In a robot vacuum, a 40 mm bristle roller turns in a trough that floats up and down by some 6 mm and leads dust to a duct. From the roller's axis (x along it, y back, z up, in mm): flat end plates close the trough at x ±82, each with two 2.2 mm screws at y/z 27/-6 and 11.5/27; a soft duct with a 65 x 17 opening, z 4.5 to 21.5, slips on behind, between y 24.5 and 28; and a guard below z -13.2 hooks on with four 10 mm wide catches at x ±56.5, at z 0 in front and -4 behind, whose noses come within 23.0 of the axis. Ahead of y -16.5 the underside must rise at 30 degrees to clear sills, the roller's drive reacts with up to 0.2 N m, and 200,000 are built each year.

One ABS moulding can be trough, air throat and mount, so no joint leaks between them. The trough is a half circle of 21 mm radius, which leaves 1 mm round the bristles, on two straight legs that spread by 0.15 mm for release. Its wall is 1.8 mm.

Behind the roller the throat opens into a window of 65 x 17 mm. A spigot 3.5 mm long, with a wall of 1.4 mm, carries on from it for the duct.

Four beads, each 16 mm wide, stand about 0.75 mm proud of the trough. The catches' noses pass 0.2 mm from the wall, so they hook over the beads by about 0.55 mm.

At each end, two pads 5.2 mm deep give the end plates' screws their thread, in pilots of 1.75 mm; the wall alone is too thin for that. The front lower edge is cut back along the 30 degree ramp. The core that forms the trough from below hollows the throat as well; side cores form both ends with their screw holes, and the window with its spigot.

The model, in CadQuery:

```python
"""Roller carrier, in the robot's axes: z = 0 is the floor, and the roller's axis lies at y -23.5, z 20."""

from math import radians, tan
import cadquery as cq

DRAFT = 0.6
HEIGHT = 97
UNDER_Z = 10
ROLLER_Y = -23.5
ROLLER_Z = 20
GUARD_Y = (-48.5, 19.3)
GUARD_Z = (5, 6.8)
SKID_Y = -40  # the guard's front is a ramp of 30 degrees from the underside down to here
CATCH_X = 56.5
BEAD_Z = {-1: 20, 1: 16}
TROUGH_X, TROUGH_R, TROUGH_WALL = 82, 21, 1.8
CARRIER_SCREWS, CARRIER_PAD = [(3.5, 14), (-12, 47)], 5.2
DUCT_X, DUCT_Z, THROAT_Y, SPIGOT_Y = 32.5, (24.5, 41.5), 1, 4.5  # the air's way to the bin
PILOT = {2: 1.6, 2.2: 1.75, 2.6: 2.05, 2.9: 2.3}
TROUGH_Z = GUARD_Z[1] + 0.05


def block(x0, x1, y0, y1, z0, z1, draft=DRAFT):
    """A rectangle extruded from z0 up to z1, and narrowing on the way by the draft."""
    return (
        cq.Workplane("XY", origin=((x0 + x1) / 2, (y0 + y1) / 2, z0))
        .rect(abs(x1 - x0), abs(y1 - y0))
        .extrude(z1 - z0, taper=draft)
    )


def both(solid):
    return solid.mirror("YZ", union=True)


def arch(r, z0, lean=0):
    """The trough's section about the roller's axis: a half circle on two legs that spread by lean."""
    return (
        cq.Workplane("YZ", origin=(0, ROLLER_Y, ROLLER_Z))
        .moveTo(-r - lean, z0)
        .lineTo(r + lean, z0)
        .lineTo(r, 0)
        .threePointArc((0, r), (-r, 0))
        .close()
        .extrude(TROUGH_X, both=True)
    )


def skid(rise):
    """All that lies under the guard's ramp and sole, when they are raised by rise."""
    (y0, y1), z = GUARD_Y, GUARD_Z[0] + rise
    ramp_z = z + (UNDER_Z - GUARD_Z[0]) * (SKID_Y - y0 + 3) / (SKID_Y - y0)
    return (
        cq.Workplane("YZ")
        .polyline([(y0 - 3, 0), (y1 + 3, 0), (y1 + 3, z), (SKID_Y, z), (y0 - 3, ramp_z)])
        .close()
        .extrude(110, both=True)
    )


outer, low = TROUGH_R + TROUGH_WALL, TROUGH_Z - ROLLER_Z
duct_z = sum(DUCT_Z) / 2
duct_height = DUCT_Z[1] - DUCT_Z[0]

throat_x, throat_top = DUCT_X + 4.7, DUCT_Z[1] + 3.8
throat = (
    cq.Workplane("XZ", origin=(0, THROAT_Y, 0))
    .polyline([
        (-throat_x, TROUGH_Z),
        (throat_x, TROUGH_Z),
        (throat_x - 0.6, throat_top),
        (0.6 - throat_x, throat_top),
    ])
    .close()
    .extrude(THROAT_Y - ROLLER_Y)
)
duct = (
    cq.Workplane("ZX", origin=(0, THROAT_Y, duct_z))
    .placeSketch(cq.Sketch().rect(duct_height + 2 * 1.4, 2 * (DUCT_X + 1.4)).vertices().fillet(3 + 1.4))
    .extrude(SPIGOT_Y - THROAT_Y, taper=DRAFT)
)
throat_window = (
    cq.Workplane("XZ", origin=(0, THROAT_Y + 20, duct_z))
    .placeSketch(cq.Sketch().rect(2 * DUCT_X, duct_height).vertices().fillet(3))
    .extrude(20 + 2.2)
)
carrier_pilots = both(
    cq.Workplane("YZ", origin=(-TROUGH_X, 0, 0))
    .pushPoints(CARRIER_SCREWS)
    .circle(PILOT[2.2] / 2)
    .extrude(CARRIER_PAD, taper=DRAFT)
)

carrier = arch(outer, low, 0.15).union(throat).union(duct)

# beads for the guard's catches
for way, top in BEAD_Z.items():
    bead_y = ROLLER_Y + way * (outer + 0.75 + (top - TROUGH_Z) * tan(radians(DRAFT)))
    carrier = carrier.union(both(block(CATCH_X - 8, CATCH_X + 8, ROLLER_Y, bead_y, TROUGH_Z, top)))

# pads for the end plates' screws
(y0, z0), (y1, z1) = CARRIER_SCREWS
pad_x = (TROUGH_X - CARRIER_PAD, TROUGH_X + 1)
carrier = carrier.union(both(block(*pad_x, ROLLER_Y + TROUGH_R, y0 + 3.5, TROUGH_Z, z0 + 3.5, 1)))
carrier = carrier.union(both(block(*pad_x, y1 - 3.5, y1 + 3.5, ROLLER_Z + 10, z1 + 3.5, 1)))

carrier = (
    carrier.cut(both(block(TROUGH_X, TROUGH_X + 2, -60, 20, TROUGH_Z, HEIGHT, 0)))
    .cut(arch(TROUGH_R, low, 0.15))
    .cut(block(-DUCT_X - 2.7, DUCT_X + 2.7, ROLLER_Y + 1.8, THROAT_Y - 1.6, TROUGH_Z, DUCT_Z[1] + 2))
    .cut(throat_window)
    .cut(skid(TROUGH_Z - GUARD_Z[0]))
    .cut(carrier_pilots)
)

result = carrier
```
